Please design the upper half of a connecting rod's big end for a punch press. The blow itself goes into the lower half. The cap pulls the slide up again: allow 25 kN for stripping the punch, a tenth of the press force, 65 times a minute.

The joint passes through the crank pin's axis, which is the datum. The rod's joint face is 184 mm long and 92 mm wide. It has M16 threads 33 mm deep, 72 mm to each side of the axis and 25 mm either way from mid-width, and two 8 mm dowel holes at 72 mm on mid-width.

Flanged bronze half shells, 100 mm outside, must be gripped and kept from turning. Their flanges leave 92.1 mm between them. The shells need grease from above.

A cover stands 105 mm ahead of the pin at its foremost point, where the rod leans 7 degrees. We build 60 presses a year in all.

The cap is pulled at every stroke, so I use ductile iron GJS-600, which stands tension better than grey iron. It is sand cast with 2 degrees of draft from the middle plane. Joint and sides are milled, and the 100 mm bore is honed with the cap bolted to its rod, so that both halves are truly round together.

Four 17.5 mm holes match the rod's threads. The 25 kN gives 25 / 4 = 6.3 kN a screw. The heads sit on 26 mm spot faces, 40 mm above the joint, which gives the screws length to stretch. Two 8 mm dowel holes bring the cap back to the same place after service. They would also take it turned end for end, and the two halves of the bore would then no longer match, so cap and rod are stamped with the same number on the same side before honing.

The shoulders end at 44 mm. With the rod leaning, their rounded corner comes 96 mm ahead of the pin, 9 mm from the cover.

On the crown, an M6 thread for a grease nipple leads into an 8 mm hole. A hollow pin there feeds the shell and stops it from turning.

The model, in build123d:

```python
"""Rod cap."""

from functools import cache
from build123d import *

RIGHT, LEFT = SIDES = (-1, 1)
CRANK_PIN_D = 90
GREASE_RING = (10, 1.5)
NIPPLE_SEAT = 16
NIPPLE_TAP = (6, 8)
SHELL_D = 100
SHELL_PIN = (8, 12)
BIG_END_W = 92
ROD_LUG = 184
ROD_BOLTS = (144, 50)
ROD_DOWEL = (8, 20)
CAP_H, CAP_SEAT, CAP_CROWN, CAST_DRAFT = 40, 26, 66, 2
CAP_SHOULDER = 53
CAP_RIDGE = 28
METRIC = {3: (0.5, 3.4, 5.5, 2, 2.4, (3.2, 7, 0.5)), 4: (0.7, 4.5, 7, 2.8, 3.2, (4.3, 9, 0.8)), 5: (0.8, 5.5, 8, 3.5, 4.7, (5.3, 10, 1)),
          6: (1, 6.6, 10, 4, 5.2, (6.4, 12, 1.6)), 8: (1.25, 9, 13, 5.3, 6.8, (8.4, 16, 1.6)), 10: (1.5, 11, 16, 6.4, 8.4, (10.5, 20, 2)),
          12: (1.75, 13.5, 18, 7.5, 10.8, (13, 24, 2.5)), 16: (2, 17.5, 24, 10, 14.8, (17, 30, 3)), 20: (2.5, 22, 30, 12.5, 18, (21, 37, 3)),
          24: (3, 26, 36, 15, 21.5, (25, 44, 4))}
CUT = Mode.SUBTRACT
ON = (Align.CENTER, Align.CENTER, Align.MIN)


def lift(z):
    return Pos(0, 0, z)


def corners_of(w, h, z=0):
    return [Pos(i * w / 2, j * h / 2, z) for i in SIDES for j in SIDES]


def outline(corners):
    """A polygon of (u, v) or (u, v, radius)."""
    points = [c[:2] for c in corners]
    if sum(a[0] * b[1] - a[1] * b[0] for a, b in zip(points, points[1:] + points[:1])) < 0:
        points.reverse()
    with BuildSketch() as sketch:
        Polygon(*points, align=None)
        for u, v, r in (c for c in corners if len(c) == 3):
            fillet(sketch.vertices().sort_by_distance((u, v, 0))[0], r)
    return sketch.sketch


def block(xs, ys, zs, at=Location(), mode=Mode.ADD):
    with Locations(at * Pos(sum(xs) / 2, sum(ys) / 2, sum(zs) / 2)):
        Box(*(abs(b - a) for a, b in (xs, ys, zs)), mode=mode)


def disc(d, z0, z1, *places, mode=Mode.ADD):
    with Locations(*[p * lift(min(z0, z1)) for p in places or [Location()]]):
        Cylinder(d / 2, abs(z1 - z0), align=ON, mode=mode)


def both_halves(corners):
    return corners + [(-u, *rest) for u, *rest in corners[::-1]]


def drill(d, depth, *places):
    disc(d, -depth, 0, *places, mode=CUT)


def tap(m, depth, *places, through=False):
    """A metric thread; a blind one is drilled three pitches deeper."""
    drill(m, depth, *places)
    if not through:
        drill(round(m - METRIC[m][0] + 0.01, 1), depth + 3 * METRIC[m][0], *places)


CAP_SIDE = [(ROD_LUG / 2, 0), (ROD_LUG / 2, CAP_H + 4, 5), (CAP_SHOULDER, CAP_H + 4, 5), (CAP_RIDGE, CAP_CROWN + 3, 35)]
ROD_HOLES, ROD_DOWELS = corners_of(*ROD_BOLTS), [Pos(s * ROD_BOLTS[0] / 2, 0) for s in SIDES]


@cache
def big_end(corners, stock=0):
    """One half as cast, with draft from the middle plane, and with stock on its joint and its sides."""
    way = 1 if corners[1][1] > 0 else -1
    half = [(corners[0][0], -way * 10), *corners[1:]]
    with BuildPart() as part:
        extrude(Rot(90, 0, 0) * outline(both_halves(half)), amount=BIG_END_W / 2 + stock, both=True, taper=CAST_DRAFT)
        block((-ROD_LUG, ROD_LUG), (-ROD_LUG, ROD_LUG), (-way * stock, -way * ROD_LUG), mode=CUT)
    return part.part


CROWN = lift(CAP_CROWN)
SHELL_PIN_TOP = CRANK_PIN_D / 2 + GREASE_RING[1] + 0.5 + SHELL_PIN[1]

with BuildPart() as part:
    add(big_end(tuple(CAP_SIDE)))
    disc(SHELL_D, -BIG_END_W, BIG_END_W, Rot(90, 0, 0), mode=CUT)
    disc(METRIC[16][1], 0, CAP_H, *ROD_HOLES, mode=CUT)
    disc(CAP_SEAT, CAP_H, CAP_CROWN, *ROD_HOLES, mode=CUT)
    disc(ROD_DOWEL[0], 0, ROD_DOWEL[1] / 2 + 2, *ROD_DOWELS, mode=CUT)
    disc(NIPPLE_SEAT, 0, 5, CROWN, mode=CUT)
    tap(*NIPPLE_TAP, CROWN, through=True)
    disc(SHELL_PIN[0], 0, SHELL_PIN_TOP, mode=CUT)

result = part.part
```
